A cover is needed for the opening under a drone's left aileron servo; it lies flush with the wing's underside and keeps the servo from dropping out of its cage. From the case's outboard lower edge, under the output axis (x outboard, y aft, z up), the case covers x = −35 to 0 and y = −7 to 23 mm, the opening x = −36 to 7 and y = −17 to 33 mm, and the wing's outer face is 5 to 7 mm below. The cage is part of a rib, whose web fills x = −38 to −35 mm down to 1.2 mm above that face, and so stands 1 mm into the opening. Bosses for 2.2 mm screws stand at x = −17.5 mm, y = −11.5 and 27.5 mm, and a 17 mm arm, 1.2 to 4 mm outboard of the case, swings 20° each way about straight down; the servo's 1 N m pushes one end of its case down with 33 N. Four a year.

The outside must continue a curved wing surface and the inside must reach up to the servo. One printed PA12 piece does both.

The plate is 40.6 × 49 mm with 4 mm corners, so it has 1.2 mm of room at the outboard edge and 0.5 mm at each end along the chord. Inboard the rib's web leaves it only 0.2 mm, which a printed edge can use up; if it rubs there, file the plate's edge until it drops in freely. Its wall is 1.6 mm. Across it runs a solid bar 9 mm wide that rises to the servo's lower face. The bar stands in line with both screws, so the 33 N from the case goes straight to them and does not bend the thin plate.

The screw heads are sunk in 4.8 mm holes to a seat 2.5 mm below the servo. They stay inside the wing's outline, and 2.5 mm of nylon remains under them. A notch 24 mm wide, open to the outboard edge, lets the arm hang through and swing.

CAD program (CadQuery, mm):

```python
"""Left servo hatch."""

import math
import cadquery as cq

BOOM_X = 635
POD_X = 1450
CHORDS = [(0, 322), (BOOM_X, 294), (POD_X, 220)]  # station, chord
WING_FOIL = (0.12, 0.03, 0.9)  # NACA 3412, and what each face gains at the trailing edge
SKIN_END = 185.5
AILERON_SERVO = (1236, 118, 5)
WING_SERVO, SERVO_AXIS = (30, 10, 35), 7  # case, and its output's distance from the end


def chord_at(x):
    (x0, c0), (x1, c1) = CHORDS[:2] if abs(x) <= BOOM_X else CHORDS[1:]
    return c0 + (c1 - c0) * (abs(x) - x0) / (x1 - x0)


def foil_z(y, chord, side):
    """Height of the upper (side 1) or lower (-1) face of a NACA four-digit section."""
    thick, camber, edge = WING_FOIL
    u = min(max(y / chord, 0), 1)
    mean = camber * (1 - ((u - 0.4) / (0.4 if u < 0.4 else 0.6)) ** 2)
    half = 5 * thick * (0.2969 * math.sqrt(u) - 0.126 * u - 0.3516 * u ** 2 + 0.2843 * u ** 3 - 0.1015 * u ** 4)
    return chord * (mean + side * half) + side * edge * u


def foil_face(x, chord, side, inset, end):
    """The curve of one face from the leading edge to y = end, drawn in by inset."""
    points = [cq.Vector(x, inset, 0)]
    for k in range(1, 17):
        y = end * (1 - math.cos(k * math.pi / 32))
        z = foil_z(y, chord, side)
        slope = (z - foil_z(y - 0.01, chord, side)) / 0.01
        inward = cq.Vector(0, slope * (k < 16), -1).normalized() * (side * inset)
        points.append(cq.Vector(x, y, z) + inward)
    return cq.Edge.makeSpline(points, parameters=[float(k) for k in range(17)])


def foil(x, inset=0.0, end=None):
    chord = chord_at(x)
    upper, lower = (foil_face(x, chord, side, inset, end or chord) for side in (1, -1))
    return cq.Wire.assembleEdges([upper, cq.Edge.makeLine(upper.endPoint(), lower.endPoint()), lower])


def wing_form(x0, x1, inset=0.0, end=None):
    return cq.Workplane(obj=cq.Solid.makeLoft([foil(x, inset, end) for x in (x0, x1)], True))


SERVO_YS = (AILERON_SERVO[1] - SERVO_AXIS, AILERON_SERVO[1] - SERVO_AXIS + WING_SERVO[0])
SERVO_PORT = (AILERON_SERVO[0] - 14.5, sum(SERVO_YS) / 2, 43, 50)  # the aileron servo comes out through it: x, y, width, length
PORT_SCREWS = [(AILERON_SERVO[0] - WING_SERVO[2] / 2, y) for y in (SERVO_YS[0] - 4.5, SERVO_YS[1] + 4.5)]
PORT_HEAD_Z = -2.5
WEB_T = 2
RIB_END = SKIN_END - 0.5 - WEB_T


def make_left_servo_hatch():
    """Lies flush in the lower skin; its bar holds the servo up in the rib.

    In the wing's frame: x outboard from the aircraft's middle, y aft from the leading edge, z up from the chord plane.
    The brief's datum lies at (1236, 118, 0).
    """
    x, y, _ = AILERON_SERVO
    # for the servo's arm
    window = cq.Workplane("XY", origin=(x + 10, y, -10)).box(20, 24, 40).edges("|Z").fillet(2)
    bar = cq.Workplane("XY", origin=(PORT_SCREWS[0][0], 0, 0)).box(9, 1000, 1000)
    inside = wing_form(x - 60, x + 20, 1.6, RIB_END).cut(bar)
    screws = cq.Workplane("XY").pushPoints(PORT_SCREWS).circle(2.5 / 2).extrude(-20)
    heads = (
        cq.Workplane("XY")
        .workplane(offset=PORT_HEAD_Z)
        .pushPoints(PORT_SCREWS)
        .circle(4.8 / 2)
        .extrude(-20 - PORT_HEAD_Z)
    )
    return (
        cq.Workplane("XY", origin=(SERVO_PORT[0], SERVO_PORT[1], -10))
        .box(SERVO_PORT[2] - 2.4, SERVO_PORT[3] - 1, 20)
        .edges("|Z")
        .fillet(4)
        .cut(window)
        .intersect(wing_form(x - 60, x + 20))
        .cut(inside)
        .cut(screws)
        .cut(heads)
    )


result = make_left_servo_hatch()
```
